One axis of a robot is driven by a toothed belt at 1:1. This is the pulley on the motor's shaft.

Distances are from the motor's mounting face, along the shaft.
- Shaft: 14 mm, shoulder at 4, end at 30, with an M5 thread in the end. Its key is 5 mm wide and 12 mm long with round ends, from 17 to 29, and reaches 9.1 mm from the axis.
- Belt: HTD 5M, 9 mm wide, its back 1.7 mm above the pulley's rim. The driven pulley has 32 teeth, from 20 to 30.5.
- A steel disc, 56 mm across, lies on this pulley's outer end under the shaft's end screw. It guides the belt on that side and must clamp the pulley, not the shaft.
- A bracket, 4.8 mm thick with a 50.3 mm hole, lies on the motor's face.
- Torque: 1.27 N m rated, three times that at peak, at 3,000 rpm, reversing.

Build 300 a year.

The 1:1 drive fixes 32 teeth, so the rim is 32 × 5 / π − 1.14 = 49.8 mm across. At the peak of 3.8 N m the belt pulls with 3.8 / 0.0255 = 150 N. That is light work for 6061-T6, which also keeps the inertia on the fast shaft low.

It is turned, then the grooves are milled and the keyway is broached right through the 14 mm bore. The key presses with about 475 N on 2.1 × 7 mm of flank, or 32 MPa, which the aluminium bears.

The toothed face is 10.5 mm wide for the 9 mm belt. On the motor side a 1.5 mm flange, 56 mm across, is left solid and stands 1.4 mm above the belt's back. The outer end stays open for the groove cutter, since the steel disc closes it.

A 26 mm hub runs back to the shaft's shoulder through the bracket's hole. The pulley ends at 30.5, half a millimetre past the shaft, so the end screw clamps it.

CAD program (FreeCAD, mm):

```python
"""J4 motor pulley."""

import math
import FreeCAD as App
import Part
from FreeCAD import Vector

UP = Vector(0, 0, 1)


def polar(radius, angle):
    return Vector(radius * math.cos(math.radians(angle)), radius * math.sin(math.radians(angle)), 0)


LEAD = 0.5

# 60 mm servo flange
MOTOR_SHAFT = 14
MOTOR_REACH = 30
MOTOR_KEY = 5
MOTOR_KEYWAY = 9.3
MOTOR_SHOULDER = 4
OVERHANG = 0.5  # a hub stands this far past its shaft, so that the end screw clamps it
J4_TEETH = 32
BELT_PITCH = 5
BELT_LINE = 0.57
TOOTH_FACE = 10.5
CHEEK = 1.5
GROOVE_DEPTH, GROOVE_R, GROOVE_FLARE, GROOVE_TIP = 2.2, 1.6, 6, 0.48  # ISO 13050 H5M: a round root, flanks that open, rounded tips
J4_PULLEY_R = J4_TEETH * BELT_PITCH / (2 * math.pi) - BELT_LINE
J4_CHEEK_R = 28
J4_PULLEY_END = MOTOR_REACH + OVERHANG
J4_DRIVER_SECTION = [(MOTOR_SHAFT / 2, MOTOR_SHOULDER, LEAD), (13, MOTOR_SHOULDER, LEAD), (13, J4_PULLEY_END - TOOTH_FACE - CHEEK), (J4_CHEEK_R, J4_PULLEY_END - TOOTH_FACE - CHEEK),
                     (J4_CHEEK_R, J4_PULLEY_END - TOOTH_FACE), (J4_PULLEY_R, J4_PULLEY_END - TOOTH_FACE), (J4_PULLEY_R, J4_PULLEY_END, 0.3), (MOTOR_SHAFT / 2, J4_PULLEY_END, 0.3)]


def chamfered(section):
    """The points of a lathe section (r, z); a third number chamfers that corner."""
    points = []
    for before, corner, after in zip(section[-1:] + section[:-1], section, section[1:] + section[:1]):
        if len(corner) == 2:
            points.append(corner)
            continue
        for other in (before, after):
            share = corner[2] / math.dist(corner[:2], other[:2])
            points.append(tuple(a + (b - a) * share for a, b in zip(corner[:2], other[:2])))
    return points


def spun(section):
    """Revolves a lathe section about the z axis."""
    points = [Vector(r, 0, z) for r, z in chamfered(section)]
    return Part.Face(Part.makePolygon(points + points[:1])).revolve(Vector(0, 0, 0), UP, 360)


def keyway(z0, z1):
    return Part.makeBox(MOTOR_KEYWAY, MOTOR_KEY, z1 - z0, Vector(0, -MOTOR_KEY / 2, z0))


def groove_flank(radius):
    """One side of a belt groove on the x axis: the foot and the top of its flank, the middle of its tip's rounding, and where that meets the rim."""
    centre, along, across = Vector(radius - GROOVE_DEPTH + GROOVE_R, 0, 0), polar(1, GROOVE_FLARE), polar(1, GROOVE_FLARE + 90)
    start = centre + across * (GROOVE_R + GROOVE_TIP)
    tip = start + along * (math.sqrt(start.dot(along) ** 2 - start.dot(start) + (radius - GROOVE_TIP) ** 2) - start.dot(along))
    outward = tip * (1 / tip.Length)
    bend = outward - across
    return [centre + across * GROOVE_R, tip - across * GROOVE_TIP, tip + bend * (GROOVE_TIP / bend.Length), outward * radius]


def belt_grooves(teeth, radius, z0, z1):
    flank = groove_flank(radius)
    foot, top, middle, rim = flank
    low_foot, low_top, low_middle, low_rim = (Vector(p.x, -p.y, 0) for p in flank)
    outer, low_outer = Vector(radius + 1, rim.y, 0), Vector(radius + 1, -rim.y, 0)
    curves = [
        Part.Arc(low_foot, Vector(radius - GROOVE_DEPTH, 0, 0), foot),
        Part.LineSegment(foot, top),
        Part.Arc(top, middle, rim),
        Part.LineSegment(rim, outer),
        Part.LineSegment(outer, low_outer),
        Part.LineSegment(low_outer, low_rim),
        Part.Arc(low_rim, low_middle, low_top),
        Part.LineSegment(low_top, low_foot),
    ]
    face = Part.Face(Part.Wire([c.toShape() for c in curves]))
    groove = face.translated(UP * z0).extrude(UP * (z1 - z0))
    return [groove.rotated(Vector(0, 0, 0), UP, 360 * i / teeth) for i in range(teeth)]


part = spun(J4_DRIVER_SECTION)
part = part.cut(belt_grooves(J4_TEETH, J4_PULLEY_R, J4_PULLEY_END - TOOTH_FACE, J4_PULLEY_END))
part = part.cut(keyway(0, J4_PULLEY_END))

result = part.removeSplitter()
Part.show(result)
```
